- Two angular contact bearings, 20 x 37 x 9 mm, carry a gear shaft in one 37 mm housing bore. This piece holds their outer rings apart.
- Datum: the bore's floor. The first bearing fills 0 to 9 mm, the second 44 to 53 mm. The bore ends there too, and a plate screwed flat on its mouth clamps the stack.
- The outer rings' faces run from 28.6 to 37 mm across.
- Inside, a 25 mm sleeve of the same length turns with the shaft at up to 900 rpm. The difference between the two lengths sets the bearings' preload.
- Axial load: about 3.3 kN at peak, an allowance, in either direction.
- Oil must pass along the shaft.
- 400 a year.

A plain ring fills the gap from 9 to 44 mm. It is turned from C45 tube, 35.4 mm long, and faced to fit at assembly. Its ends are faced together with those of the inner sleeve, because the two lengths must be equal.

A ring turned to just 35 mm would not make sure of the clamping. Each bearing may be up to 0.12 mm narrower than 9 mm, so the stack could end 0.24 mm inside the bore, where the plate does not reach it. So ring and sleeve start 35.4 mm long, and are faced to the measured bearings and bore until the second bearing stands 0.03 to 0.05 mm proud of the mouth. In a bore 53 mm deep, that leaves them about 35.04 mm long with full 9 mm bearings, and 35.28 mm with the narrowest. The sleeve's designer is asked to start it at the same 35.4 mm. The model below is the ring before facing.

The outside is 36.9 mm, so it slides into the 37 mm bore and leaves the centring to the bearings. The bore is 32 mm. That keeps 3.5 mm clear of the turning sleeve for oil, and still bears on the outer rings alone.

After the 0.5 mm lead-ins, each end has about 157 mm² of face, and facing only adds to it. The peak load presses on it with 3300 / 157 = 21 MPa, which C45 takes without hardening.

The model, in build123d:

```python
"""J4 spacer. z = 0 is its end at the first bearing, 9 mm from the bore's floor."""

import math
from dataclasses import dataclass
from functools import cache
from build123d import *

LEAD = 0.5
CUT = Mode.SUBTRACT


def outline(corners):
    """A face through corners (u, v) or (u, v, radius)."""
    spots, bends = [Vector(c[0], c[1]) for c in corners], []
    for k, (here, corner) in enumerate(zip(spots, corners)):
        back, ahead = (spots[k - 1] - here).normalized(), (spots[(k + 1) % len(spots)] - here).normalized()
        radius, half = corner[2] if len(corner) > 2 else 0, math.radians(back.get_angle(ahead)) / 2
        run = radius / math.tan(half) if radius else 0
        middle = here + (back + ahead).normalized() * (radius / math.sin(half) - radius) if radius else None
        bends.append((here + back * run, middle, here + ahead * run))
    runs = []
    for (start, middle, end), following in zip(bends, bends[1:] + bends[:1]):
        if middle is not None:
            runs.append(Edge.make_three_point_arc(start, middle, end))
        if (following[0] - end).length > 1e-6:
            runs.append(Edge.make_line(end, following[0]))
    return Face(Wire(runs))


def turn(profile, place=Location(), mode=Mode.ADD):
    """Revolves corners (radius, height) about the z axis of a place."""
    revolve(place * (Plane.XZ * outline(profile)), Axis(place), mode=mode)


def stepped(outside, inside=()):
    """The half section of a turned piece from steps (diameter, from, to); the ends of both get a lead-in."""
    def flank(steps, way):
        spots = [(d / 2, z) for d, *ends in steps for z in ends]
        (r0, z0), (r1, z1) = spots[0], spots[-1]
        return [(r0 - way * LEAD, z0), (r0, z0 + LEAD), *spots[1:-1], (r1, z1 - LEAD), (r1 - way * LEAD, z1)]

    return flank(outside, 1) + (flank(inside, -1)[::-1] if inside else [(0, outside[-1][2]), (0, outside[0][1])])


def tube(bore, diameter, length):
    return [(bore / 2, 0), (diameter / 2, 0), (diameter / 2, length), (bore / 2, length)]


def machine(cuts):
    for cut in cuts:
        add(cut.solids(), mode=CUT, clean=False)


def machined(skin, rooms, cuts):
    """A casting: its skin, less the cored rooms, less what is machined."""
    with BuildPart() as casting:
        add(skin)
        for room in rooms:
            add(room, mode=CUT)
        machine(cuts)
    return casting.part


@cache
def make_ring(bore, diameter, width):
    """A washer, or one ring of a bearing."""
    with BuildPart() as ring:
        turn(tube(bore, diameter, width))
    return ring.part


@dataclass(frozen=True)
class Bearing:
    name: str
    bore: float
    diameter: float
    width: float
    split: float  # the diameter at which its rings part
    grams: int

    def inner(self, cuts=()):
        return machined(make_ring(self.bore, self.split - 0.1, self.width), (), cuts)

    def outer(self, cuts=()):
        return machined(make_ring(self.split + 0.1, self.diameter, self.width), (), cuts)


ANGULAR_BEARING = Bearing("angular contact ball bearing 7904 20x37x9", 20, 37, 9, 28.5, 37)
DRIVE_FLOOR = 128
DRIVE_NOSE = 72
J4_INNER_BEARING = DRIVE_NOSE + 3
J4_SPACER = DRIVE_FLOOR - J4_INNER_BEARING - 2 * ANGULAR_BEARING.width
FACING = 0.4  # stock on the length of both spacers: they are faced at assembly, until the second bearing stands 0.03 to 0.05 proud


def spacer_pair(length):
    """Outer and inner spacer between two angular bearings, faced together."""
    return stepped([(ANGULAR_BEARING.diameter - 0.1, 0, length)], [(32, 0, length)]), stepped([(25, 0, length)], [(ANGULAR_BEARING.bore + 0.1, 0, length)])


J4_SPACER_PROFILE, J4_INNER_SPACER_PROFILE = spacer_pair(J4_SPACER + FACING)
profile = J4_SPACER_PROFILE
cuts = ()

with BuildPart() as piece:
    turn(profile)
    machine(cuts)

result = piece.part
```
